This rail runs the length of a hoverbike's left side and carries a nose rotor. We need two a year, for indoor use. x runs aft from the craft's datum; heights are from the rail's centre.

- Motor on top at x −1275: 90 across, four M4 on a 35 circle, 230 N upward. It stands on a seat 70 long, 50 wide and 3 thick, welded to the rail.
- Its leads enter inboard at −1220 and leave upward at −570, in 16 mm bushes.
- Nose post on top at −830, 40 long; cross tubes on top at −515, 315, 1145, 25 wide.
- 6 mm rods: one across at −1310, 6 up; one outboard from −1297, 5 down, heading aft, 31° outward, 3° up.
- Outboard M4 points: −830, −660, −465, −270, −75, 130, 280, 370, 570, 770, 970, 1120.
- Inboard 4 mm points: −805, −660, −545, −465, −270, −75, 0, 110, 370, 570, 770, 970, 1120.
- Top 4 mm points: 65 either side of −700, 520, 950; 3.5 outboard.

Bending sets the section, and the leads' top hole is the weakest place. Taken as held at the first cross tube, the rail sees 230 × 705 = 162 N m there. A 40 × 25 × 2 mm box tube in 6061-T6, with the 40 side upright, keeps 1,620 mm³ and sees 100 MPa, below the 110 or so allowed beside a weld.

The tube is sawn to 2,485 mm. It starts 45 ahead of the motor's axis, level with the motor's rim, and ends 20 behind the last cross tube's axis.

At 25 wide it is narrower than the 35 screw circle. Only the two screws on its centre line go through it: 4.5 mm holes above and 8.1 mm below, for sleeves that stop the bolts from crushing the tube. The other two pass beside it, through the welded seat alone.

The side fixing points and the lead entry lie at mid height on the flanks, where bending stress is lowest. Outboard holes are 6 mm for M4 rivet nuts, because nobody can reach inside to hold a nut. All holes are drilled in a jig.

The model, in CadQuery:

```python
"""Lower rail left."""

import cadquery as cq

TUBE_H, TUBE_W, CORNER = 40, 25, 2
WALL = 2
GIRDER_Y = 425
NOSE_X, TAIL_X, NOSE_POST_X = -1320, 1165, -830
FIRST_ARM_X = -515
ARM_TIP_Y = 925
SIDES = (-1, 1)
STAY_HOLE = 6.2
NOSE_STAY = (10, 6)  # from the rail's end, above its centre
SLANT_STAY_FROM, SLANT_STAY_TO = (23, -5), (20, 3)  # the same, where it leaves the rail and meets the arm
MOTOR_INSET = 45
MOTOR_CIRCLE = 35
LEAD_HOLE_AT = 55
NOSE_LEAD_X = -570  # where the lead leaves the rail
RIVET_HOLE = 4.1
RIVET_NUT_HOLE = 6
M4_HOLE = 4.5
BUSH_HOLE = 16
SLEEVE_HOLE = 8.1
FRONT_FIXING_X, REAR_FIXING_X = (NOSE_POST_X, -660, -465, -270, -75, 130, 280), (370, 570, 770, 970, 1120)
INNER_NOSE_RIVET_X, INNER_MID_RIVET_X = (-805, -660, -545), FRONT_FIXING_X[2:5]
CARRIER_RIVETS = (65, 3.5)
CARRIERS = [(-700, -1, 1), (-700, 1, 1), (520, 1, -1), (950, 1, 1)]  # per rotor pair: x, stands or hangs, way of the power end
PANEL_RIVETS_LOW = (0, 110)


def side_holes(face, d, xs, z=0):
    return (
        cq.Workplane("XZ", origin=(0, face * TUBE_W / 2, 0))
        .pushPoints([(x, z) for x in xs])
        .circle(d / 2)
        .extrude(face * (WALL + 1))
    )


def top_holes(face, d, xs, y=0):
    return (
        cq.Workplane("XY", origin=(0, 0, face * TUBE_H / 2))
        .pushPoints([(x, y) for x in xs])
        .circle(d / 2)
        .extrude(-face * (WALL + 1))
    )


def slant_hole():
    """Drilled through a jig bush that is shaped to the face."""
    start = cq.Vector(NOSE_X + SLANT_STAY_FROM[0], -TUBE_W / 2, SLANT_STAY_FROM[1])
    end = cq.Vector(
        FIRST_ARM_X - TUBE_W / 2,
        -(ARM_TIP_Y - SLANT_STAY_TO[0] - GIRDER_Y),
        TUBE_H + SLANT_STAY_TO[1],
    )
    way = (end - start).normalized()
    plane = cq.Plane(origin=start + way * 6, normal=way * -1)
    return cq.Workplane(plane).circle(STAY_HOLE / 2).extrude(16)


motor_x = NOSE_X + MOTOR_INSET
motor_screw_x = [motor_x + k * MOTOR_CIRCLE / 2 for k in SIDES]
carrier_rivet_x = [x + k * CARRIER_RIVETS[0] for x, stands, _ in CARRIERS if stands == 1 for k in SIDES]

tube = (
    cq.Workplane("YZ", origin=(NOSE_X, 0, 0))
    .rect(TUBE_W, TUBE_H)
    .extrude(TAIL_X - NOSE_X)
    .edges("|X")
    .fillet(CORNER)
)
bore = (
    cq.Workplane("YZ", origin=(NOSE_X, 0, 0))
    .rect(TUBE_W - 2 * WALL, TUBE_H - 2 * WALL)
    .extrude(TAIL_X - NOSE_X)
)

result = (
    tube.cut(bore)
    # Two of a motor's four screws go right through the tube, in sleeves.
    .cut(top_holes(1, M4_HOLE, motor_screw_x))
    .cut(top_holes(-1, SLEEVE_HOLE, motor_screw_x))
    # stays
    .cut(side_holes(-1, STAY_HOLE, [NOSE_X + NOSE_STAY[0]], NOSE_STAY[1]))
    .cut(side_holes(1, STAY_HOLE, [NOSE_X + NOSE_STAY[0]], NOSE_STAY[1]))
    .cut(slant_hole())
    # motor leads
    .cut(side_holes(1, BUSH_HOLE, [motor_x + LEAD_HOLE_AT]))
    .cut(top_holes(1, BUSH_HOLE, [NOSE_LEAD_X]))
    # rivet nuts outside, rivets inside and on top
    .cut(side_holes(-1, RIVET_NUT_HOLE, FRONT_FIXING_X + REAR_FIXING_X))
    .cut(side_holes(1, RIVET_HOLE, INNER_NOSE_RIVET_X + INNER_MID_RIVET_X + REAR_FIXING_X + PANEL_RIVETS_LOW))
    .cut(top_holes(1, RIVET_HOLE, carrier_rivet_x, -CARRIER_RIVETS[1]))
)
```
